Base of a round floor-cleaning robot, 1.4 kg loaded, indoors, sometimes damp; 100,000 a year. Datum: machine centre on the floor; x right, y forward, z up, mm.

It carries:
- housing, 270 across at z 16; six 2.9 screws at (±27,110), (±92,-56), (±55,-92), in bosses ending at z 48
- tyres 52 x 14 at (±102,-10); arm pivots (±87,52), z 19
- brush drives, axes (±74,88)
- caster stem, 4 mm, at (0,98.5)
- battery 18.8 x 69, crosswise at y 66, changed from below
- circuit board, underside z 43, screws (±34.5,63), (±24,96)
- bin 138 x 102, central; inlet 40 x 8 at y 26; outlet 80 x 12 at y -40, ducted to a fan at (0,-93)
- infrared floor sensors at (±117,32), (0,121)
- tank below: 5 mm pegs (±78,-76), hooks (±106,-53)
- bumper guides (±40,115)
- wheel-arm springs, looped over pegs at (±86,-43), z 57; the housing's roof is at z 61 there
- switch panel at the rear right, 45° from the x axis: flange 50 x 1.8, its outer face 127 from the centre

The bumper slides back 4 mm, so stay within radius 130 in front. It must ride over 5 mm door bars.

Almost everything in the machine locates on this piece, so it is one moulding, in ABS, shaped to leave a straight-opening mould without slides. Black ABS also stops stray infrared between the two halves of each floor sensor.

The floor is 2 mm thick, from z 11 to 13. Six hollow towers meet the housing's bosses at z 48 and seat the screw heads at z 46, so short screws do. The battery bay opens downward, and its roof carries the two rear board posts. Openings of 17 x 55 mm leave about 1.5 mm beside each tyre, with low collars that hold back dirt. A shallow walled duct leads from the bin's outlet to the fan.

For door bars, two skids beside the caster slope from z 11 down to 2.8 over 15 mm, and three ramps slope down to the suction mouth's rim at z 4. In front the edge stays at radius 129, clear of the bumper.

The part in FreeCAD (millimetres):

```python
"""Chassis. Only its rim shows."""

import math
import FreeCAD as App
import Part
from FreeCAD import Vector

SIDES = (-1, 1)  # left, right
WALL, THIN = 2, 1.5
DRAFT = 1
RIB_DRAFT = 0.6
CORNER_R, THIN_CORNER_R, ROOT_R = WALL / 2, THIN / 2, 0.4  # inside corners between walls, and the roots of ribs
UNDER_Z = 11
FLOOR_Z = 13
SEAM_Z = 16
FOOT_R = 135
NOSE_R = 129
RECESS_Z = 63
BUTTON_AT = (0, 72)
PILOT, CLEAR, BOSS_D, PILOT_DEPTH = 1.85, 2.6, 5.2, 8.5
BIG_CLEAR = 3.2
BIG_BOSS_D = 6.4
TOWERS = [(s * x, y) for x, y in ((27, 110), (92, -56), (55, -92)) for s in SIDES]
TOWER_Z = 48
BAFFLE_X, BAFFLE_Z = 63, 19
LEAD_X, LEAD_POSTS_Y = 71.6, (42, 14, -34)  # the leads of fan and switch panel lie beside the bin well
RETAINERS = [(s * 40, 115) for s in SIDES]
RETAINER_D = 8
AXLE_Y = -10
WHEEL_D = 52
TYRE_W = 14
CASE_X, TYRE_Z = 87, 15  # the track is 204
PIVOT = (62, -7)
PIVOT_L = 24
EYE_X = 10
BRACKET_SCREW_Y = 8
PIVOT_Y, PIVOT_Z = AXLE_Y + PIVOT[0], WHEEL_D / 2 + PIVOT[1]
HOOK_T = 2.4
ARM_SPRING_Z = 57.3
ANCHOR_Y = -43
ANCHOR_D = 3
ARM_SPRING_WIRE = 0.6
ARM_SPRING_X = CASE_X - HOOK_T / 2
BRUSH_X = 74
BRUSH_Y = 88
HUB_Z = 3
BRUSH_CASE_TOP = 26.5
BRUSH_EARS = [(-38, 10), (17, -12)]
CASTER_AT = (0, 98.5)
CASTER_ROOF = 22
CASTER_TOP = 31
STEM_D = 4
SKID_X, SKID_Y, SKID_Z = 15.5, (85, 95, 111, 126), 4  # where the skids beside it come down, run level and rise again; the last is the height of the nozzle's
CASTER_SKID_Z = HUB_Z - 0.2  # they lift the brush hubs over a sill's edge too
PORT_W, PORT_L, INLET_Y, OUTLET_Y = 80, 12, 26, -40
MOUTH_W, THROAT_W, THROAT_L, NOZZLE_WALL, NOZZLE_RAMP = 76, 40, 8, 1.8, 12  # the fan's 2.2 l/s make 6 m/s under the mouth's rim, and 7 m/s in the throat
INLET_SEAT = 13.9
LIP_SCREWS = [(x, 10.5) for x in (-36, 0, 36)]
BIN_W = 138
BIN_L = 102
BIN_R = 6
WELL_Z = 23
FAN_AT = (0, -93)
PLENUM_Z = 20
FAN_SCREWS = [(-38, 12), (-25, -28), (45, -12), (35.5, 25)]
TANK_SIDE = 108
TANK_HOOK_Y = -53
TANK_CATCH_Z = 28
TANK_PEGS = [(s * 78, -76) for s in SIDES]
TANK_PEG_D = 5
BOARD_Z = 43
BOARD_SCREWS = [(s * x, y) for x, y in ((34.5, 63), (24, 96)) for s in SIDES]
CELL_Y = 66.3
CELL_D = 18.8
BAY_Y = 69.3
BAY_W = 74
BAY_L = 26
BAY_ROOF = 33.5
CELL_Z = BAY_ROOF - CELL_D / 2
COUPLING_AT = (12, 79.1, 19.6)  # where the pack plugs into its lead
DOOR_SCREWS = [(s * 44, 63) for s in SIDES]
DROPS = [((-117, 32), 75), ((0, 121.2), 0), ((117, 32), 105)]  # place and turn of each drop sensor
HOOD_Z = 18.3
WINDOW_W = 14.4
WINDOW_L = 9.4
DROP_SCREW_X = 11.5
SEPTUM_W, SEPTUM_TOP = 1.2, HOOD_Z + 1.2 - 7 - 0.15  # a black rib from the underside up to the barrier of the TCRT5000, which is 7 high
PANEL_ANGLE = -45
PANEL_R = 127
PANEL_W = 44
PH, XH = 2, 2.5  # pitches of the JST plugs
SOCKETS = {  # ways, pitch, middle, turn
    "left wheel": (5, PH, (-52, 65), 90),
    "right wheel": (5, PH, (52, 65), -90),
    "left drop": (3, PH, (-45.5, 65), 90),
    "front drop": (3, PH, (0, 99), 0),
    "right drop": (3, PH, (45.5, 65), -90),
    "left brush": (2, PH, (-40.5, 96.5), 90),
    "right brush": (2, PH, (40.5, 96.5), -90),
    "fan": (2, XH, (-26, 62.3), 90),
    "battery": (3, XH, (-16, 78.5), 0),  # under the board, over a window in the battery bay
    "panel": (4, XH, (22.5, 64.5), 0),
}
UP = Vector(0, 0, 1)
SHARP = 0.005  # radius at which a drafted inside corner starts; it opens into a cone


def polar(r, angle, about=(0, 0)):
    return about[0] + r * math.cos(math.radians(angle)), about[1] + r * math.sin(math.radians(angle))


def handed(points, side):
    return [(side * x, y) for x, y in points]


def shifted(points, by):
    return [(x + by[0], y + by[1]) for x, y in points]


def pos(x, y, turn=0):
    return App.Placement(Vector(x, y, 0), App.Rotation(UP, turn))


def narrowing(z0, z1, draft):
    return abs(z1 - z0) * math.tan(math.radians(draft))


def rect(w, h, r=0, at=(0, 0)):
    return [(at[0] + i * w / 2, at[1] + j * h / 2, r) for i, j in ((-1, -1), (1, -1), (1, 1), (-1, 1))]


def loop(corners, z, inset=0):
    """A polygon at z, drawn in by the inset; its corners run anticlockwise, and a corner (x, y, r) is rounded."""
    joints = []
    for before, corner, after in zip(corners[-1:] + corners[:-1], corners, corners[1:] + corners[:1]):
        p = Vector(corner[0], corner[1], z)
        a = (p - Vector(before[0], before[1], z)).normalize()
        b = (Vector(after[0], after[1], z) - p).normalize()
        inward = (UP.cross(a) + UP.cross(b)) * (1 / (1 + a.dot(b)))
        side = math.copysign(1, a.cross(b).z)
        r = corner[2] if len(corner) == 3 else 0
        if side < 0:
            r = max(r, SHARP)
        if r:
            centre = p + inward * (side * r)
            reach = side * (r - side * inset)
            middle = Vector(inward).normalize()
            joints.append([centre - d * reach for d in (UP.cross(a), middle, UP.cross(b))])
        else:
            joints.append([p + inward * inset])
    edges = []
    for joint, following in zip(joints, joints[1:] + joints[:1]):
        if len(joint) == 3:
            edges.append(Part.Arc(*joint).toShape())
        edges.append(Part.makeLine(joint[-1], following[0]))
    return Part.Wire(edges)


def rounded(solid, z, r):
    """Rounds the edges at this height."""
    return solid.makeFillet(r, [e for e in solid.Edges if abs(e.CenterOfMass.z - z) < 0.001])


def prism(outline, z0, z1, draft=DRAFT, r=0):
    """The outline at z0, drawn to z1 and narrowing on the way by the draft; r rounds its edge at z1."""
    if draft:
        body = Part.makeLoft([loop(outline, z0), loop(outline, z1, narrowing(z0, z1, draft))], True, True)
    else:
        body = Part.Face(loop(outline, z0)).extrude(Vector(0, 0, z1 - z0))
    return rounded(body, z1, r) if r else body


def turned(*profile):
    """A solid of revolution about Z, from (radius, z) corners; its seam is on the side of -X."""
    points = [Vector(-r, 0, z) for r, z in profile]
    return Part.Face(Part.makePolygon(points + points[:1])).revolve(Vector(0, 0, 0), UP, 360)


def disc(d, z0, z1, draft=DRAFT):
    """A round prism, d across at z0."""
    return turned((0, z0), (d / 2, z0), (d / 2 - narrowing(z0, z1, draft), z1), (0, z1))


def place(solid, at):
    return [solid.transformed((p if isinstance(p, App.Placement) else pos(*p)).toMatrix()) for p in at]


def add(piece, solid, at=((0, 0),)):
    """Adds copies of a solid to the piece."""
    return piece.fuse(place(solid, at)).removeSplitter()


def remove(piece, solid, at=((0, 0),)):
    """Cuts copies of a solid from the piece."""
    return piece.cut(place(solid, at)).removeSplitter()


def footed(rib, z0, r=ROOT_R):
    """A rib, wall or pad that flares into the face it stands on, or hangs from, at z0."""
    hangs = rib.BoundBox.ZMin < z0 - 1
    ground = Part.makeBox(400, 400, 2, Vector(-200, -200, z0 if hangs else z0 - 2))
    body = ground.fuse(rib).removeSplitter()
    roots = [e for e in body.Edges if abs(e.CenterOfMass.z - z0) < 0.001 and e.Length < 399]
    return body.makeFillet(r, roots).cut(ground)


def boss(d, z0, z1, draft=DRAFT):
    """A round boss that rises from z0 and is d across at its tip."""
    return turned((0, z0), (d / 2 + narrowing(z0, z1, draft), z0), (d / 2, z1), (0, z1))


def hole(d, z0, z1, draft=0, lead=0):
    """A hole with its mouth, and its lead-in, at z0."""
    mouth = [(d / 2 + lead, z0), (d / 2, z0 + math.copysign(lead, z1 - z0))] if lead else [(d / 2, z0)]
    return turned((0, z0), *mouth, (d / 2 - narrowing(z0, z1, draft), z1), (0, z1))


def screw_boss(piece, z0, z1, at):
    """Adds bosses for 2.3 tapping screws; a tall one is cored from the underside."""
    tall = z1 - z0 > 14
    piece = add(piece, boss(BOSS_D + 0.4 * tall, z0, z1), at)
    piece = remove(piece, hole(PILOT, z1, z1 - (PILOT_DEPTH if tall else min(z1 - z0 + 0.5, 11)), lead=0.3), at)
    if tall:
        piece = remove(piece, hole(4, UNDER_Z, z1 - PILOT_DEPTH - THIN, DRAFT), at)
    return piece


def notch(nose_r, y, z, grow):
    """The outline of what is missing before y, around the nose."""
    corner = Vector(math.sqrt((nose_r + SHARP) ** 2 - (y + SHARP) ** 2), y + SHARP, 0)
    back, inward = Vector(0, -1, 0), corner * (-1 / corner.Length)
    right = [corner + d * (SHARP + grow) + Vector(0, 0, z) for d in (back, (back + inward).normalize(), inward)]
    left = [Vector(-p.x, p.y, p.z) for p in right]
    start = Vector(200, y - grow, z)
    outside = Part.makePolygon([start, Vector(200, 200, z), Vector(-200, 200, z), Vector(-200, y - grow, z), left[0]])
    return Part.Wire(outside.Edges + [
        Part.Arc(*left).toShape(),
        Part.Arc(left[2], Vector(0, nose_r - grow, z), right[2]).toShape(),
        Part.Arc(right[2], right[1], right[0]).toShape(),
        Part.makeLine(right[0], start),
    ])


def stepped(foot_r, nose_r, y, z0, z1, draft):
    """A round plate with the radius of the foot behind y and that of the nose before it."""
    missing = Part.makeLoft([notch(nose_r, y, z0, 0), notch(nose_r, y, z1, narrowing(z0, z1, draft))], True, True)
    return disc(2 * foot_r, z0, z1, draft).cut(missing)


def bin_outline(by=0):
    return rect(BIN_W + 2 * by, BIN_L + 2 * by, BIN_R + by)


def door_outlines(by=0):
    """The door's body, and the strip with its screws."""
    body = rect(BAY_W + 4 + 2 * by, BAY_L + 4 + 2 * by, 2 + by, (0, BAY_Y))
    return body, rect(2 * DOOR_SCREWS[1][0] + 9 + 2 * by, 9 + 2 * by, 4 + by, (0, DOOR_SCREWS[1][1]))


def plenum_outline(by=0):
    half, front = PORT_W / 2 + 1 + by, OUTLET_Y + PORT_L / 2 + 1 + by
    return [(half, front, 2 + by), (-half, front, 2 + by), (-half, -52 - by / 4, 9 + by), (-13 - by * 0.6, -112 - by, 14 + by), (13 + by * 0.6, -112 - by, 14 + by), (half, -52 - by / 4, 9 + by)]


def throat(by=0):
    return rect(THROAT_W + 2 * by, THROAT_L + 2 * by, 3 + by, (0, INLET_Y))


def mouth(by=0):
    return rect(MOUTH_W + 2 * by, THROAT_L + 2 * by, 3 + by, (0, INLET_Y))


def skid(profile, thick=1.6):
    """A rib along Y that hangs from its top edge with a rounded root, from (y, z) corners."""
    heights = [c[1] for c in profile]
    rib = footed(prism(rect(thick, 300), max(heights), min(heights) - 1, RIB_DRAFT), max(heights))
    side = Part.Face(Part.makePolygon([Vector(-thick, y, z) for y, z in profile + profile[:1]]))
    return rib.common(side.extrude(Vector(2 * thick, 0, 0)))


def bracket(side):
    """The frame of a wheel bracket, with X outward."""
    return pos(side * CASE_X, PIVOT_Y, 90 - 90 * side)


def bracket_screws():
    return [bracket(side) * pos(EYE_X, s * BRACKET_SCREW_Y) for side in SIDES for s in SIDES]


def drop_places():
    return [pos(at[0], at[1], turn) for at, turn in DROPS]


def socket_size(ways, pitch):
    """Length, width and height of a JST PH or XH header."""
    return ((ways - 1) * pitch + 3.9, 4.5, 6) if pitch == PH else ((ways - 1) * pitch + 4.9, 5.8, 7)


lip_r = FOOT_R - WALL - 0.3
chassis = stepped(FOOT_R, NOSE_R, 0, SEAM_Z, UNDER_Z, 3)
chassis = remove(chassis, rounded(stepped(lip_r - 1.3, NOSE_R - 1.8, -WALL, SEAM_Z, FLOOR_Z, 2), FLOOR_Z, CORNER_R))
# The lip locates the shell's wall, and breaks off at the switch panel
lip_points = [Vector(r, 0, z) for r, z in ((lip_r - 1.3, SEAM_Z), (lip_r, SEAM_Z), (lip_r - 0.2, SEAM_Z + 2), (lip_r - 0.4, SEAM_Z + 2.5), (lip_r - 1.24, SEAM_Z + 2.5))]
lip = Part.Face(Part.makePolygon(lip_points + lip_points[:1]))
for start, end in ((182, 360 + PANEL_ANGLE - 11), (360 + PANEL_ANGLE + 11, 358)):
    chassis = add(chassis, lip.rotated(Vector(0, 0, 0), UP, start).revolve(Vector(0, 0, 0), UP, end - start))
guides = pos(*polar(PANEL_R - 0.9, PANEL_ANGLE), PANEL_ANGLE + 90)
guide = [(0, -2.6), (4, -2.6), (4, 2.6), (0, 2.6), (0, 1.05), (2.2, 1.05), (2.2, -1.05), (0, -1.05)]
chassis = add(chassis, prism(guide, FLOOR_Z, 21, RIB_DRAFT), [guides * pos(0, 0, a) * pos(PANEL_W / 2 + 1, 0) for a in (0, 180)])
chassis = add(chassis, prism(rect(1.6, 7), FLOOR_Z, BAFFLE_Z - 0.3, RIB_DRAFT), [guides * pos(s * (PANEL_W / 2 + 4.2), 5.5) for s in SIDES])
# Ribs under the bin well and the baffles, and the plenum that leads to the fan
chassis = add(chassis, footed(prism(bin_outline(1.6), FLOOR_Z, WELL_Z - 0.2), FLOOR_Z, THIN_CORNER_R))
chassis = remove(chassis, prism(bin_outline(0), WELL_Z, FLOOR_Z, r=THIN_CORNER_R))
chassis = remove(chassis, prism(rect(PORT_W + 17, 20, at=(0, -BIN_L / 2)), WELL_Z, FLOOR_Z))
chassis = add(chassis, footed(prism(plenum_outline(1.6), FLOOR_Z, PLENUM_Z), FLOOR_Z, THIN_CORNER_R))
chassis = remove(chassis, prism(plenum_outline(), PLENUM_Z, FLOOR_Z, r=THIN_CORNER_R))
chassis = add(chassis, footed(prism(rect(1.4, 61.5, at=(0, -82.6)), FLOOR_Z, BAFFLE_Z - 0.3), FLOOR_Z), [(s * BAFFLE_X, 0) for s in SIDES])
chassis = add(chassis, boss(2.2, FLOOR_Z, 21.5), [(s * (LEAD_X + 2.05), y) for s in SIDES for y in LEAD_POSTS_Y])  # posts keep the leads against the ribs
chassis = screw_boss(chassis, FLOOR_Z, PLENUM_Z, [(x, y, 35) for x, y in shifted(FAN_SCREWS, FAN_AT)])  # turned, so that a seam falls within the plenum's wall
# Suction nozzle: a wide mouth leads to the throat under the gasket seat; three ramps lift it over sills
chassis = add(chassis, prism(rect(2 * LIP_SCREWS[2][0] + 10, 32, 3, (0, INLET_Y - 4)), FLOOR_Z, INLET_SEAT, 0))
chassis = add(chassis, footed(prism(mouth(NOZZLE_WALL), UNDER_Z, SKID_Z), UNDER_Z))
brow = INLET_Y + THROAT_L / 2 + NOZZLE_WALL
chassis = add(chassis, skid([(brow - 1, UNDER_Z), (brow - 1, SKID_Z), (brow, SKID_Z), (brow + NOZZLE_RAMP, UNDER_Z)]), [(k * MOUTH_W / 3, 0) for k in (-1, 0, 1)])
chassis = remove(chassis, prism(mouth(0.1), SKID_Z, UNDER_Z, RIB_DRAFT, CORNER_R))
chassis = remove(chassis, prism(throat(0.02), SKID_Z, INLET_SEAT, 0))
chassis = remove(chassis, hole(CLEAR, INLET_SEAT, UNDER_Z), LIP_SCREWS)
# Battery bay, open below, with the rebate for its door
rebate = UNDER_Z + THIN
for outline in door_outlines(WALL):
    chassis = add(chassis, prism(outline, FLOOR_Z, rebate + WALL, 0))
chassis = add(chassis, prism(rect(BAY_W + 3.6, BAY_L + 3.6, 3.8, (0, BAY_Y)), rebate, BAY_ROOF + WALL, r=CORNER_R))
roots = []
for edge in chassis.Edges:
    middle = edge.CenterOfMass
    if abs(middle.z - rebate - WALL) < 0.001 and abs(middle.x) < BAY_W / 2 + 1.8 and -BAY_L / 2 < middle.y - BAY_Y < BAY_L / 2 + 1.8:
        roots.append(edge)
chassis = chassis.makeFillet(ROOT_R, roots)
chassis = add(chassis, prism(rect(9, 3, at=(0, BAY_Y + BAY_L / 2 + 2.7)), FLOOR_Z, CASTER_ROOF + WALL))
chassis = add(chassis, boss(BOSS_D, rebate, rebate + 8.7), DOOR_SCREWS)
for outline in door_outlines(0.2):
    chassis = remove(chassis, prism(outline, UNDER_Z, rebate, 0))
chassis = remove(chassis, prism(rect(BAY_W, BAY_L, 2, (0, BAY_Y)), rebate, BAY_ROOF, r=CORNER_R))
front = BAY_Y + BAY_L / 2 + 0.5
for x, back, low in ((-30, CELL_Y + CELL_D / 2 + 0.3, CELL_Z - 3), (COUPLING_AT[0] + 2, CELL_Y + CELL_D / 2 + 0.3, COUPLING_AT[2] + socket_size(3, XH)[0] / 2)):
    chassis = add(chassis, prism(rect(1.5, front - back, at=(x, (front + back) / 2)), BAY_ROOF, low, RIB_DRAFT))  # keep the cell in line, and its coupling down on the pad
chassis = remove(chassis, hole(PILOT, rebate, rebate + 7.3, lead=0.3), DOOR_SCREWS)
chassis = remove(chassis, prism(rect(20, 11, 1, (0, -2.2)), BAY_ROOF, BAY_ROOF + WALL, 0), [SOCKETS["battery"][2]])
# Posts of the main board, and a prop under its switch
chassis = screw_boss(chassis, BAY_ROOF + WALL, BOARD_Z, BOARD_SCREWS[:2])
chassis = screw_boss(chassis, FLOOR_Z, BOARD_Z, BOARD_SCREWS[2:])
chassis = add(chassis, boss(2.4, BAY_ROOF + WALL, BOARD_Z), [BUTTON_AT])
# Caster well and the bearing of its stem
chassis = add(chassis, footed(disc(29.4, FLOOR_Z, CASTER_ROOF + WALL), FLOOR_Z, THIN_CORNER_R), [(*CASTER_AT, 90)])  # its seam faces the battery bay
chassis = add(chassis, boss(STEM_D + 3.6, CASTER_ROOF, CASTER_TOP), [CASTER_AT])
chassis = remove(chassis, rounded(disc(26, UNDER_Z, CASTER_ROOF), CASTER_ROOF, CORNER_R), [CASTER_AT])
chassis = remove(chassis, hole(STEM_D + 0.32, CASTER_ROOF, CASTER_TOP, RIB_DRAFT, 0.3), [CASTER_AT])
chassis = add(chassis, skid(list(zip(SKID_Y, (UNDER_Z, CASTER_SKID_Z, CASTER_SKID_Z, UNDER_Z)))), [(s * SKID_X, 0) for s in SIDES])  # lift the roller onto a threshold
# Openings for the tyres, with collars, and for the gear cases
for side in SIDES:
    tyre = (side * (CASE_X + TYRE_Z), AXLE_Y - 0.3)
    chassis = add(chassis, footed(prism(rect(TYRE_W + 5, WHEEL_D + 6, 3, (tyre[0] + side * 0.6, tyre[1])), FLOOR_Z, 19), FLOOR_Z, THIN_CORNER_R))
    chassis = remove(chassis, prism(rect(6, 70, at=(side * (CASE_X + 7), AXLE_Y)), 20, FLOOR_Z))
    chassis = remove(chassis, prism(rect(TYRE_W + 3, WHEEL_D + 3, 1.5, tyre), 19, UNDER_Z))
    chassis = remove(chassis, prism(rect(19, 51, 1, (side * (CASE_X - 1.3), AXLE_Y + 6)), FLOOR_Z, UNDER_Z, 0))
# Each wheel bracket stands between two ribs, which also shut in its pin
chassis = add(chassis, prism(rect(1.5, 8), FLOOR_Z, PIVOT_Z + 2), [bracket(side) * pos(s * (PIVOT_L / 2 + 0.9), 0) for side in SIDES for s in SIDES])
chassis = remove(chassis, hole(CLEAR, FLOOR_Z, UNDER_Z), bracket_screws())
# Anchors of the arm springs: the loop lies on the rib, and the shell's roof keeps it on the peg
anchors = [(s * ARM_SPRING_X, ANCHOR_Y) for s in SIDES]
chassis = add(chassis, boss(ANCHOR_D, FLOOR_Z, RECESS_Z - WALL - 0.3, RIB_DRAFT), anchors)
chassis = add(chassis, prism(rect(2.2, 7.5, at=(0, -3.75)), FLOOR_Z, ARM_SPRING_Z - ARM_SPRING_WIRE / 2, RIB_DRAFT), anchors)
# Brush gearbox seats
chassis = remove(chassis, hole(10.3, FLOOR_Z, UNDER_Z, lead=0.3), [(s * BRUSH_X, BRUSH_Y) for s in SIDES])
chassis = screw_boss(chassis, FLOOR_Z, BRUSH_CASE_TOP - THIN, [p for s in SIDES for p in handed(shifted(BRUSH_EARS, (BRUSH_X, BRUSH_Y)), s)])
# Hoods of the drop sensors
chassis = add(chassis, footed(prism(rect(WINDOW_W + 3.2, WINDOW_L + 3.2, 2.5), FLOOR_Z, HOOD_Z), FLOOR_Z), drop_places())
chassis = add(chassis, prism(rect(4, 4.4, at=(DROP_SCREW_X - 2, 0)), FLOOR_Z, HOOD_Z), drop_places())
chassis = screw_boss(chassis, FLOOR_Z, HOOD_Z + 1.2, [p * pos(DROP_SCREW_X, 0) for p in drop_places()])
chassis = remove(chassis, prism(rect(WINDOW_W + 0.3, WINDOW_L + 0.3, 1.6), HOOD_Z, UNDER_Z), drop_places())
chassis = add(chassis, prism(rect(SEPTUM_W, WINDOW_L + 2), UNDER_Z, SEPTUM_TOP), drop_places())
# Sockets of the bumper retainers
chassis = add(chassis, boss(RETAINER_D + 3.4, FLOOR_Z, FLOOR_Z + THIN), [(x, y, 180 + math.degrees(math.atan2(y, x))) for x, y in RETAINERS])  # their seams face the rim
chassis = add(chassis, boss(BOSS_D, FLOOR_Z, FLOOR_Z + 8.7), RETAINERS)
chassis = remove(chassis, hole(RETAINER_D + 0.2, UNDER_Z, FLOOR_Z), RETAINERS)
chassis = remove(chassis, hole(PILOT, FLOOR_Z, FLOOR_Z + 7.3, lead=0.3), RETAINERS)
# Collars that the tank's hooks catch on, and holes for its pegs
hooks = [(s * (TANK_SIDE - 1.75), TANK_HOOK_Y) for s in SIDES]
chassis = add(chassis, footed(prism(rect(7.4, 14.4, 1.5), FLOOR_Z, TANK_CATCH_Z), FLOOR_Z, THIN_CORNER_R), hooks)
chassis = remove(chassis, prism(rect(4.4, 11.4), UNDER_Z, TANK_CATCH_Z), hooks)
chassis = remove(chassis, hole(TANK_PEG_D + 0.4, UNDER_Z, FLOOR_Z, lead=0.5), TANK_PEGS)
# Towers for the six screws that hold the shell
chassis = add(chassis, boss(BIG_BOSS_D + 2.8, FLOOR_Z, TOWER_Z + WALL), TOWERS)
chassis = remove(chassis, hole(7.4, UNDER_Z, TOWER_Z - WALL, DRAFT), TOWERS)
chassis = remove(chassis, hole(BIG_BOSS_D + 0.4, TOWER_Z + WALL, TOWER_Z, lead=0.3), TOWERS)
chassis = remove(chassis, hole(BIG_CLEAR, TOWER_Z, TOWER_Z - WALL), TOWERS)

result = chassis
Part.show(result)
```
